Under each aileron of a drone a small lever turns the push of a rod into rotation, up to 20 degrees each way. With the hinge line as zero, the rod's ball is held by an M3 screw 17 mm straight below it, and the wooden aileron's underside lies 7.3 mm below at 6.5 mm behind the hinge, rising evenly to 3.2 mm below at 50 mm behind, with two 4 mm holes at 13 and 24 mm behind. A stalled servo pushes with 1 N·m on an equal 17 mm arm, or 59 N, in open air and engine vibration; 48 are needed a year.

The rod's push tries to tip the lever off the aileron, so the foot matters more than the arm. The ball is about 11 mm from the skin: 59 N × 11 mm is 0.65 N·m. The two holes are 11 mm apart, so each sees about 59 N of pull or push.

I cut the horn from 3 mm 6061 sheet by laser. Two pegs, 2.5 mm wide and 5 mm long, go into the holes with glue. Their diagonal is 3.9 mm, which just fits a round 4 mm hole. Each peg has about 55 mm² of side, so the glue sees roughly 1 MPa.

The foot runs from 8 to 30 mm behind the hinge and follows the slope of the underside, so it beds along its length. The arm narrows to a 9 mm round eye, tapped M3 for the ball's screw.

The model, in CadQuery:

```python
"""Aileron horn."""

import math
import cadquery as cq

WING_FOIL = dict(front=162, back=-138, upper=((7, 42, 1), (26, 62, 1), (100, 77, 1), (280, 90, 1)), upper_r=640,
                 lower=((7, 48, 1), (16, 76, 1), (110, 86, 1), (500, 90, 1)), lower_r=1900)
EDGE = 0.5  # half the trailing edge
AILERON_X = -88
ARM_R = 17
ARM_T = 3
HINGE_GAP = 2.5
HORN_PEGS = (-13, -24)


def sin(angle):
    return math.sin(math.radians(angle))


def cos(angle):
    return math.cos(math.radians(angle))


def foil_arcs(foil, upper):
    """One side of a section from the nose: (centre x, centre height, radius, from angle, to angle) of each arc."""
    x, h, start, arcs = foil["front"], 0, 0, []
    for radius, end, flat in foil["upper" if upper else "lower"]:
        cx, ch = x - radius * cos(start), h - radius * sin(start)
        arcs.append((cx, ch, radius, start, end))
        x, h, start = cx + radius * cos(end) - flat * sin(end), ch + radius * sin(end) + flat * cos(end), end
    radius = foil["upper_r" if upper else "lower_r"]
    run, rise = foil["back"] - x, EDGE - (h - radius)
    end = math.degrees(math.atan2(rise, run) - math.acos(radius / math.hypot(run, rise)))
    return arcs + [(x, h - radius, radius, start, end)]


def foil_height(foil, x, upper):
    """The height of the surface at x, negative underneath."""
    for cx, ch, r, start, end in foil_arcs(foil, upper):
        if x > cx + r * cos(start) + 1e-9:
            angle = start
            break
        if x >= cx + r * cos(end):
            return (ch + math.sqrt(max(r * r - (x - cx) ** 2, 0))) * (1 if upper else -1)
        angle = end
    return (ch + (r - (x - cx) * cos(angle)) / sin(angle)) * (1 if upper else -1)


AILERON_Z = (foil_height(WING_FOIL, AILERON_X, True) + foil_height(WING_FOIL, AILERON_X, False)) / 2


def make_horn():
    """Turned over and under an aileron."""
    x0, x1 = WING_FOIL["back"] - AILERON_X, -HINGE_GAP - 4
    z0, z1 = [AILERON_Z - foil_height(WING_FOIL, AILERON_X + x, False) for x in (x0, x1)]
    top = lambda x: z0 + (z1 - z0) * (x - x0) / (x1 - x0) + 0.05
    pegs = [p for x in HORN_PEGS for p in ((x + 1.25, top(x + 1.25)), (x + 1.25, top(x) - 5), (x - 1.25, top(x) - 5), (x - 1.25, top(x - 1.25)))]
    return (
        cq.Workplane("XY", origin=(0, 0, -ARM_T / 2))
        .polyline([(-8, top(-8)), *pegs, (-30, top(-30)), (-30, top(-30) + 2), (-3, ARM_R + 3.3), (3.6, ARM_R - 2.6)])
        .close()
        .extrude(ARM_T)
        .moveTo(0, ARM_R)
        .circle(4.5)
        .extrude(ARM_T)
        .moveTo(0, ARM_R)
        .circle(1.5)
        .cutBlind(ARM_T)
    )


result = make_horn()
```
